One shaft carries everything that turns in a servo motor: 9.5 Nm peak, up to 7,000 rpm, and 600 N of belt pull 15 mm in front of the flange face, from which all stations run back. In front of that face it ends in a plain 14 k6 x 30 with an M5 centre thread; behind it sit a 20 mm bearing bore at 14.5 to 29.5 with a DIN 471 ring in front, a steel core between aluminium discs, bore 22 ±0.03, at 40 to 91, a brake hub, bore 18, at 102.5 to 143 with a 6 mm key, a 15 mm bearing bore at 143 to 154, an 8 mm spacer, and a resolver rotor, bore 12, at 162 to 187 with a 4 mm key. An M10 x 1 nut at 10 Nm clamps the stack from brake hub to resolver; 10,000 a year.

Everything slides on from one end or the other, so the diameters fall both ways from a 27 mm collar between front bearing and core. I turn it from C45 and grind the seats between centres.

The core's bore varies by 0.03 each way, too much for a smooth press fit. A knurl with crests at 22.1 bites in sheets and discs alike. The brake hub stops on the 21.8 neck at 102.5. From there each step ends short of its part: the 15 mm seat stops at 153.5, so the nut squeezes the bearing's ring and never a shoulder.

Belt pull and torque are felt most in the 13.6 grinding relief at the shaft end: 9 Nm of bending gives 36 MPa and 9.5 Nm of torque 19 MPa. At the tail, 10 Nm on the nut makes about 5 kN, or 90 MPa in the 8.4 thread relief. Both keyways lie in line, cut in one setting, and give the magnets and the resolver a common angle.

The part in FreeCAD (millimetres):

```python
"""Shaft."""

import math
import FreeCAD as App
import Part
from FreeCAD import Vector

SHAFT_END_D = 14
SHAFT_END_L = 30
CENTRE_THREAD = 5  # DIN 332 centre hole
CENTRE_MOUTH = 8.1
CENTRE_DEPTH = 12.5
FRONT_BEARING = dict(bore=20, outside=52, width=15, corner=1.1, lands=(28.4, 42.6), balls=7, ball=9.5)
FRONT_BEARING_Z = 14.5
FRONT_BEARING_END = FRONT_BEARING_Z + FRONT_BEARING["width"]
CLIP_PLAY = 0.05  # between a circlip and the flank that it bears on
FRONT_CLIP = dict(t=1.2, lug=4, b=2.6, hole=2, wide=4, groove=19, slot=1.3, gap=3.6)  # DIN 471
REAR_BEARING = dict(bore=15, outside=35, width=11, corner=0.6, lands=(21.7, 29.4), balls=8, ball=6)
REAR_BEARING_Z = 143
REAR_BEARING_END = REAR_BEARING_Z + REAR_BEARING["width"]
STACK_L = 45
STACK_Z = 43
CORE_BORE = 22
DISC_T = 3
KNURL = 0.1  # its crests over the bores of core and discs; the aluminium discs stay tight on a hot rotor
HUB_Z = 102.5
HUB_L = 20  # the hub's tight seat; its bore runs on with play to the rear bearing
HUB_BORE = 18
BRAKE_KEY = dict(w=6, long=14, in_shaft=3.5, in_hub=2.8, shaft=HUB_BORE, z=HUB_Z + HUB_L / 2)  # DIN 6885
RESOLVER_Z, RESOLVER_L = 162, 25
RESOLVER_SHAFT = 12
RESOLVER_KEY = dict(w=4, long=10, in_shaft=2.5, in_hub=1.8, shaft=RESOLVER_SHAFT, z=RESOLVER_Z + RESOLVER_L / 2)  # DIN 6885
NUT = (10, 1, 16, 8.4)  # thread, pitch, across flats, high
SEAT_FIT = 0.01  # k5 to m5
SHAFT_COLLAR_D = 27
CORE_SEAT = (STACK_Z - DISC_T, STACK_Z + STACK_L + DISC_T)
SHAFT_NECK_D = 21.8
THREAD_Z = RESOLVER_Z + RESOLVER_L - 3
THREAD_RELIEF = (8.4, 2.5)
SHAFT_TAIL = 199.5
TAP_DRILL = {3: 2.5, 4: 3.3, 5: 4.2}
DRILL_POINT = 140


def half_section(points):
    """A section (radius, z) to revolve about z."""
    corners = [Vector(r, 0, z) for r, z in points]
    return Part.Face(Part.makePolygon(corners + corners[:1]))


def drill_tip(diameter):
    return diameter / 2 / math.tan(math.radians(DRILL_POINT / 2))


REAR_SEAT = (REAR_BEARING_Z - 2, REAR_BEARING_END - 0.5)
SHAFT_STEPS = [  # diameter, up to z, chamfer at its free edge
    (SHAFT_END_D + SEAT_FIT, 0, 0.5),
    (FRONT_BEARING["bore"] + SEAT_FIT, FRONT_BEARING_END, 0.8),
    (SHAFT_COLLAR_D, CORE_SEAT[0], 0.3),
    (CORE_BORE + KNURL, CORE_SEAT[1], 0),
    (SHAFT_NECK_D, HUB_Z, 0.3),
    (HUB_BORE + SEAT_FIT, HUB_Z + HUB_L, 0),
    (HUB_BORE - 0.1, REAR_SEAT[0], 0.3),
    (REAR_BEARING["bore"] + SEAT_FIT, REAR_SEAT[1], 0.4),
    (RESOLVER_SHAFT - 0.02, THREAD_Z, 0.5),
    (NUT[0], SHAFT_TAIL, 0.7),
]
RELIEF_W, RELIEF_DEPTH = 2, 0.2  # wheel run-out at each ground shoulder
SHAFT_GROOVES = [  # diameter, from z, width
    (SHAFT_END_D - 2 * RELIEF_DEPTH, -RELIEF_W, RELIEF_W),
    (FRONT_CLIP["groove"], FRONT_BEARING_Z - FRONT_CLIP["t"] - CLIP_PLAY, FRONT_CLIP["slot"]),
    (FRONT_BEARING["bore"] - 2 * RELIEF_DEPTH, FRONT_BEARING_END - RELIEF_W, RELIEF_W),
    (CORE_BORE - 4 * RELIEF_DEPTH, CORE_SEAT[0], 1.3),
    (HUB_BORE - 2 * RELIEF_DEPTH, HUB_Z, RELIEF_W),
    (HUB_BORE - 2 * RELIEF_DEPTH, HUB_Z + HUB_L - RELIEF_W / 2, RELIEF_W),
    (REAR_BEARING["bore"] - 2 * RELIEF_DEPTH, REAR_SEAT[0], RELIEF_W),
    (RESOLVER_SHAFT - 2 * RELIEF_DEPTH, REAR_SEAT[1], RELIEF_W),
    (THREAD_RELIEF[0], THREAD_Z, THREAD_RELIEF[1]),
]
TAIL_CENTRE_D = 4  # centre hole for the tailstock and the grinder


def shaft_outline(steps=SHAFT_STEPS):
    """(radius, z) from the shaft end to the tail; each step is chamfered on the side away from the collar, or if it is low, ramped."""
    points, start, ramp = [], -SHAFT_END_L, 0
    for index, (diameter, end, edge) in enumerate(steps):
        r = diameter / 2
        points += [(r - edge, start), (r, start + edge)] if index <= 2 else [(r, start + ramp)]
        points += [(r, end - edge), (r - edge, end)] if index >= 2 and edge else [(r, end)]
        start, ramp = end, 0 if edge else RELIEF_W / 2
    return points


def make_shaft():
    core, tip, cone = TAP_DRILL[CENTRE_THREAD] / 2, -SHAFT_END_L, math.tan(math.radians(60))
    bottom = tip + CENTRE_DEPTH + 4.5
    centre = [
        (0, bottom + drill_tip(2 * core)), (core, bottom), (core, tip + CENTRE_DEPTH), (CENTRE_THREAD / 2, tip + CENTRE_DEPTH),
        (CENTRE_THREAD / 2, tip + (CENTRE_MOUTH - CENTRE_THREAD) / 2 * cone), (CENTRE_MOUTH / 2, tip),
    ]
    section = half_section(centre + shaft_outline() + [(TAIL_CENTRE_D / 2, SHAFT_TAIL), (0, SHAFT_TAIL - TAIL_CENTRE_D / 2 * cone)])
    shaft = section.revolve(Vector(0, 0, 0), Vector(0, 0, 1), 360)
    for diameter, start, width in SHAFT_GROOVES:
        shaft = shaft.cut(make_ring(diameter, SHAFT_COLLAR_D + 1, width).translated(Vector(0, 0, start)))
    for key in (BRAKE_KEY, RESOLVER_KEY):
        shaft = shaft.cut(make_keyway(key))
    return shaft.removeSplitter()


def make_keyway(key):
    """A round-ended slot along z, from its floor out through the +y side of the shaft."""
    r, y = key["w"] / 2, key["shaft"] / 2 - key["in_shaft"]
    low, high = key["z"] - key["long"] / 2, key["z"] + key["long"] / 2
    a, b = Vector(-r, y, low + r), Vector(r, y, low + r)
    c, d = Vector(r, y, high - r), Vector(-r, y, high - r)
    outline = Part.Wire([
        Part.Arc(a, Vector(0, y, low), b).toShape(),
        Part.LineSegment(b, c).toShape(),
        Part.Arc(c, Vector(0, y, high), d).toShape(),
        Part.LineSegment(d, a).toShape(),
    ])
    return Part.Face(outline).extrude(Vector(0, key["w"], 0))


def make_ring(bore, outside, thickness):
    """A plain ring that stands on z = 0; it cuts the grooves."""
    return Part.makeCylinder(outside / 2, thickness).cut(Part.makeCylinder(bore / 2, thickness))


result = make_shaft()
Part.show(result)
```
